In a pasta machine, a brace that carries a shaft's bearing stands outside one side plate, on two M6 tie rods. This part keeps brace and plate apart at each rod.

- Distance from the plate's outer face to the brace: 6.3 mm, equal at both rods so that the brace stands square.
- Rod holes in plate and brace: 6.6 mm. The brace is shifted on the rods during assembly, then clamped.
- The brace is flat for 6 mm from the rod's axis; beyond that it bends away.
- Gear teeth pass 10.6 mm from the rod's axis.
- The nut clamps the stack with about 5 kN.
- Dry, enclosed space with some grease.
- Two per machine, 100,000 a year.

The job is pure compression at an exact length, so a piece of mild steel precision tube does it. It is sawn, ground to 6.3 mm and zinc plated. Grinding makes the two lengths equal and the ends square.

The outside diameter is 10 mm. That keeps its 5 mm radius on the brace's 6 mm of flat and leaves 5.6 mm to the gear teeth. The 7 mm bore slips over the M6 thread.

The ring's area is π/4 × (10² − 7²) = 40 mm², so 5 kN gives 125 MPa, about half the yield of S235. Plain ends let the brace slide across them while it is being set.

CAD program (CadQuery, mm):

```python
"""Brace spacer."""

import cadquery as cq

ROLLER_L = 180
ROLLER_X = ROLLER_L / 2
PLATE_X = ROLLER_X + 2
PLATE_T = 1.2
STANDOFF_L = 16
COVER_T = 0.6
COVER_X = PLATE_X + STANDOFF_L + COVER_T
TUBE_D = 10
TUBE_WALL = 1.5
BRACE_T = 2
BRACE_STEP = 6.5
BRACE_X = COVER_X - COVER_T - BRACE_STEP - BRACE_T

outside = TUBE_D
bore = TUBE_D - 2 * TUBE_WALL
length = BRACE_X - PLATE_X - PLATE_T

result = cq.Workplane("XY").circle(outside / 2).circle(bore / 2).extrude(length)
```
